- This plate closes the idle end of a linear module, 135 wide and 65 high, working in mist.
- Datum: middle of the module's underside, on the base's end face; y across, z up.
- Base: M4 threads, 10 deep, at y ±44.5, z 7 and y ±61, z 41.
- A bearing block lies against the inner face. When the carriage runs into its buffers, the block pushes outward with up to 4.4 kN at z 48.
- The ball screw's 10 mm tail, at z 43.5, ends 1 mm short of the face. It needs at least 2.5 mm of free room.
- A sealing strip ends on the top edge, under a clamp 12 mm wide with two M4 screws at y ±30, 6 mm from the inner face.
- Quantity: 100 a year.

The strip clamp settles the thickness: it is 12 mm wide, so a 12 mm plate carries it fully and puts its M4 threads in the middle of the edge. I mill the plate from 6061-T6; at 100 a year a casting would still need the same holes and faces.

The outline follows the module, 135 x 65, with 2 mm corners. Four counterbored M4 hold it, with 7.6 mm of metal under the heads. If the plate tips about its lower edge, each upper screw takes 4,400 x 48 x 41 / (2 x (41² + 7²)) = 2.5 kN, or 285 MPa, which class 8.8 stands.

A recess of 24 x 2 mm gives the screw's tail 3 mm of room. It stops short of going through, so the end stays closed to mist.

The part in CadQuery (millimetres):

```python
"""Floor end plate."""

import cadquery as cq

width, height = 135, 65
axis = 43.5  # height of the ball screw
port = (61, 41)  # upper screws of the end plates

PITCH = {3: 0.5, 4: 0.7, 5: 0.8, 6: 1, 8: 1.25}
TAP_DRILL = {3: 2.5, 4: 3.3, 5: 4.2, 6: 5, 8: 6.8}
CLEARANCE = {3: 3.4, 4: 4.5, 5: 5.5, 6: 6.6, 8: 9}
COUNTERBORE = {4: 8, 5: 9.5, 6: 11}
LOW_PORT = (44.5, 7)
CORNER = 2
END = 12  # end plates
CLAMP_WIDTH, CLAMP_SCREWS = 12, 60
TAIL_ROOM_D, TAIL_ROOM = 24, 2  # recess for the screw's tail in the floor module's idle end plate
SIDES = (-1, 1)


def make_end_plate():
    """An end plate lies with its inner face on z = 0 and the module's underside on y = 0."""
    plate = (
        cq.Workplane("XY")
        .center(0, height / 2)
        .rect(width, height)
        .extrude(END)
        .edges("|Z")
        .fillet(CORNER)
    )

    # screws
    plate = (
        plate.faces(">Z")
        .workplane(origin=(0, 0, END))
        .pushPoints([(k * x, y) for x, y in (LOW_PORT, port) for k in SIDES])
        .cboreHole(CLEARANCE[4], COUNTERBORE[4], 4.4)
    )

    # strip clamp
    clamp_points = [(k * CLAMP_SCREWS / 2, 0) for k in SIDES]
    clamp_origin = (0, height, END - CLAMP_WIDTH / 2)
    plate = (
        plate.faces(">Y")
        .workplane(origin=clamp_origin)
        .pushPoints(clamp_points)
        .circle(TAP_DRILL[4] / 2)
        .cutBlind(-(9 + 2.5 * PITCH[4]))
        .faces(">Y")
        .workplane(origin=clamp_origin)
        .pushPoints(clamp_points)
        .circle(4 / 2)
        .cutBlind(-9)
    )

    # tail room
    return (
        plate.faces("<Z")
        .workplane(origin=(0, axis, 0))
        .circle(TAIL_ROOM_D / 2)
        .cutBlind(-TAIL_ROOM)
    )


result = make_end_plate()
```
